A parent locks a toy's coin bank with a small loose key, which hangs on a key ring of 2 mm wire. Please draw that key.

It goes into a flat slot in the lock: 5.8 by 2.8 mm at the mouth, 5.7 by 2.7 at the floor, 3.8 deep. The lock's face round the slot is flat and 13 mm across, and the fingers must stay clear of it. It turns 90° and back. Allow for a twist of 140 N mm against a lock that has jammed. The key will be dropped and trodden on, and lives indoors. 100,000 a year.

The slot fixes the blade: 5.6 by 2.6 mm, which leaves 0.05 mm a side at the slot's floor. The rest is a flat shape of the same 2.6 mm thickness, so the mould is simple and the key lies flat when trodden on.

The jammed lock is the load. In torsion the blade sees 140/(0.25 × 5.6 × 2.6²) = 15 MPa. Acetal carries that, and bends a little before it breaks.

The bow is a disc 14 mm across, on which two fingers reach that twist with 10 N each. The blade stands out of it by 5.8 mm: 3.8 go into the slot, and 2 mm keep the fingers off the lock's face. The blade's tip has 0.6 mm corners to find the slot.

The hole for the key ring is 5 mm across. A split ring passes through it with two turns of wire side by side, 2 × 2 = 4 mm, which would fill a 4 mm hole and leave no room to swing; here they have 1 mm to spare. The hole's centre lies 2.5 mm from the bow's centre, which keeps 7 − 2.5 − 2.5 = 2 mm of plastic at the edge.

CAD program (CadQuery, mm):

```python
"""Key."""

import cadquery as cq

PLAY = 0.1
KEYWAY, KEY_BOW = (2.8, 5.8, 3.8), 7

thick = KEYWAY[0] - 0.2

blade = (
    cq.Workplane("XY")
    .box(KEY_BOW + KEYWAY[2] + 2, KEYWAY[1] - 2 * PLAY, thick, centered=(False, True, False))
    .edges("|Z and >X")
    .fillet(0.6)
)

result = (
    cq.Workplane("XY")
    .circle(KEY_BOW)
    .extrude(thick)
    .union(blade)
    .faces(">Z")
    .workplane(origin=(-2.5, 0, thick))
    .hole(2 * 2.5)  # passes both turns of a split ring of 2 mm wire
)
```
